- Job: holds down one side of the removable canopy on a crop spraying drone. Hooks hold the other side. It is worked by hand at every battery change and must stay with the canopy when undone.
- Datum: the body's top face, heights upward along the screw's axis.
- Body: an M4 threaded insert, 8 mm deep, starts at 0.
- Canopy ear: a 4.5 mm bore from 0 to 4.1 mm, then an M4 thread from 4.1 mm to the ear's top at 6.1 mm.
- A wave washer for M4, 9 mm across and 0.5 mm high when squeezed, lies on the ear.
- The canopy's rim stands 9 mm from the axis.
- Load: finger tightening against a soft foam gasket.
- Environment: chemical mist, rain, vibration.
- 500 a year.

The screw has to pass the ear's short thread once and then be trapped by it. So it carries only 4 mm of M4 thread at its tip, below a plain neck 3 mm across and 6.6 mm long. The neck slides freely in the ear's thread. Undone, the 4 mm thread rests in the ear's 4.1 mm deep bore, clear of the body.

Tightened, the head sits 6.6 mm above the body, on the washer. The thread then starts exactly at the insert and enters it by 4 mm, one diameter, which is enough for finger force.

The head is 14 mm across and 6 mm high, knurled for wet gloves. Its 7 mm radius leaves 2 mm to the rim.

I turn it from stainless 303, which cuts freely and stands the mist, in one clamping from the tip, and part it off behind the head.

The part in CadQuery (millimetres):

```python
"""Latch screw. Knurled, M4; a wave washer under its head keeps it tight. Its long neck slides in the rim's ear, so both stay with the canopy. Here z = 0 is the underside of the head, which sits 6.6 above the body's top face when tightened."""

import cadquery as cq

LATCH_D = 14
LATCH_H = 6
LATCH_SHANK = 10.6
LATCH_THREAD = 4


r, neck = LATCH_D / 2, LATCH_THREAD - LATCH_SHANK

result = (
    cq.Workplane("XZ")
    .polyline([
        (0, -LATCH_SHANK),
        (1.4, -LATCH_SHANK),
        (2, 0.6 - LATCH_SHANK),
        (2, neck),
        (1.5, neck),
        (1.5, 0),
        (r - 0.5, 0),
        (r, 0.5),
        (r, LATCH_H - 1),
        (r - 1, LATCH_H),
        (0, LATCH_H),
    ])
    .close()
    .revolve(360, (0, 0, 0), (0, 1, 0))
)
```
